This is the rotating top of a drone's outer-rotor motor: it joins the magnet ring to the shaft and carries the propeller mount at up to 7,500 rpm, 35 N of lift and 0.8 N·m, in rain. Heights count from the magnet ring's top face: the ring has a 38.5 mm bore and a 42 mm outside, its magnets end at -2 mm, and the windings reach +0.6 mm within a 16 mm radius. The 5.03 mm shaft rises from a 6.8 mm collar at +3.5 mm, and the mount sits at +9 mm with an 8.1 mm centre hole and three M2 screws on a 14 mm circle that reach 5 mm below it. Each aircraft has four such motors, or 40,000 a year.

Running true decides the process. I turn the bell from 6061-T6 bar, so that the shaft bore and the ring's spigot are cut in one chucking; a casting would need the same cuts afterwards.

- The spigot is 38.46 mm across and 2 mm deep, as far as the magnets allow. Bonded, it sees 0.8 N·m / 19.2 mm over about 200 mm², or 0.2 MPa.
- The 5 mm bore is a press fit on the shaft and rests on its collar. An 8 mm boss on top lengthens the bore to 9.5 mm and centres the propeller mount.
- The roof is 5.5 mm thick, so the M2 screws get 5 mm of thread and stop short of the inside. It clears the windings by 2.9 mm.
- The roof keeps rain off the windings, and anodising protects the surface. The three M2 holes are tapped right through it, so the screws go in with thread lock, which seals them.
- The rim carries three shallow grooves.

The model, in CadQuery:

```python
"""Motor bell. z runs up the shaft; the magnet ring's top face, from which the brief counts heights, lies at z = 46."""

import cadquery as cq

STATOR_D = 35
STATOR_Z = 29
STATOR_H = 15
MAGNET_T = 1.5
AIR_GAP = 0.25
RING_TOP = 46
RING_BORE = STATOR_D + 2 * (AIR_GAP + MAGNET_T)
BELL_D, BELL_ROOF, BELL_TOP, BELL_BOSS = 41, 49.5, 55, (8, 59)
BELL_SPIGOT, BELL_WALL = RING_BORE - 0.04, 1.3
BELL_GROOVES = (47.2, 49.7, 52.2)
GROOVE = (1.2, 0.7)
SHAFT_D = 5
MOUNT_BOLT_R = 7
MOUNT_SCREW_D = 2


def grooved(radius, places):
    width, depth = GROOVE
    return [corner for z in places for corner in ((radius, z), (radius - depth, z), (radius - depth, z + width), (radius, z + width))]


r, spigot, low = BELL_D / 2, BELL_SPIGOT / 2, STATOR_Z + STATOR_H
profile = [
    (SHAFT_D / 2, BELL_ROOF),
    (spigot - BELL_WALL, BELL_ROOF),
    (spigot - BELL_WALL, low),
    (spigot - 0.3, low),
    (spigot, low + 0.3),
    (spigot, RING_TOP),
    (r, RING_TOP),
    *grooved(r, BELL_GROOVES),
    (r, BELL_TOP - 0.8),
    (r - 0.8, BELL_TOP),
    (BELL_BOSS[0] / 2, BELL_TOP),
    (BELL_BOSS[0] / 2, BELL_BOSS[1]),
    (SHAFT_D / 2, BELL_BOSS[1]),
]

bell = cq.Workplane("XZ").polyline(profile).close().revolve(360, (0, 0, 0), (0, 1, 0))

result = (
    bell.copyWorkplane(cq.Workplane("XY", origin=(0, 0, BELL_TOP)))
    .polarArray(MOUNT_BOLT_R, 60, 360, 3)
    .hole(MOUNT_SCREW_D, BELL_TOP - BELL_ROOF + 0.8)
)
```
